A flux hopper has to stand out in front of a welding head. The head offers an upright steel plate, 12.7 mm thick; its front face is the datum. There is 100 mm of free space behind it. The hopper hangs on an upright of 38.1 mm square tube, 3.2 mm wall, whose axis is 329 mm in front of the datum and which rises from your part. Full, the hopper weighs about 50 kg. Its centre of mass lies 490 mm in front of the datum and 121 mm to one side of the upright. The plate can be cut to suit whatever you choose. Expect spatter and knocks. We need 12 a year.

The load bends the arm with 50 × 9.81 × 0.49 = 240 N m and twists it with 59 N m. A closed section takes both, so I use square tube, 38.1 × 3.2 mm in S235. It sees 240,000 / 4,500 = 53 MPa in bending and about 8 in twist.

It has the same section as the upright, so the two meet in a plain 45 degree mitre, which closes both tubes and gives one even weld.

At the other end the arm passes through the plate and runs 67 mm on behind it. It can be welded all round there, and the plate holds it against twist without gussets. On its centreline it is 409 mm long.

Two saw cuts make it: one square, one mitred. The square end stays open for a plug.

CAD program (build123d, mm):

```python
"""Hopper arm, forward along z from its square end, which lies 79.7 mm behind the datum; +x points down."""

import math
from build123d import *

T_HOPPER = 1.9
HOPPER_AT = (195, 2025, 2000)
ARM = 38.1
ARM_WALL = 3.2
ARM_R = 4.8
ARM_Y0 = 1595
UPRIGHT_Y = HOPPER_AT[1] - T_HOPPER - ARM / 2
CUT = Mode.SUBTRACT


def tube(w, h, wall, r, length, start=0, end=0):
    """Rectangular tube along z; a mitre of 45 rises toward +x."""
    with BuildSketch(Plane.XY.offset(-w * bool(start))) as section:
        RectangleRounded(w, h, r)
        RectangleRounded(w - 2 * wall, h - 2 * wall, r - wall, mode=CUT)
    extrude(section.sketch, length + w * (bool(start) + bool(end)))
    for z, mitre, keep in ((0, start, Keep.TOP), (length, end, Keep.BOTTOM)):
        if mitre:
            split(bisect_by=Plane((0, 0, z), z_dir=(-math.tan(math.radians(mitre)), 0, 1)), keep=keep)


with BuildPart() as arm:
    tube(ARM, ARM, ARM_WALL, ARM_R, UPRIGHT_Y - ARM_Y0, end=45)

result = arm.part
```
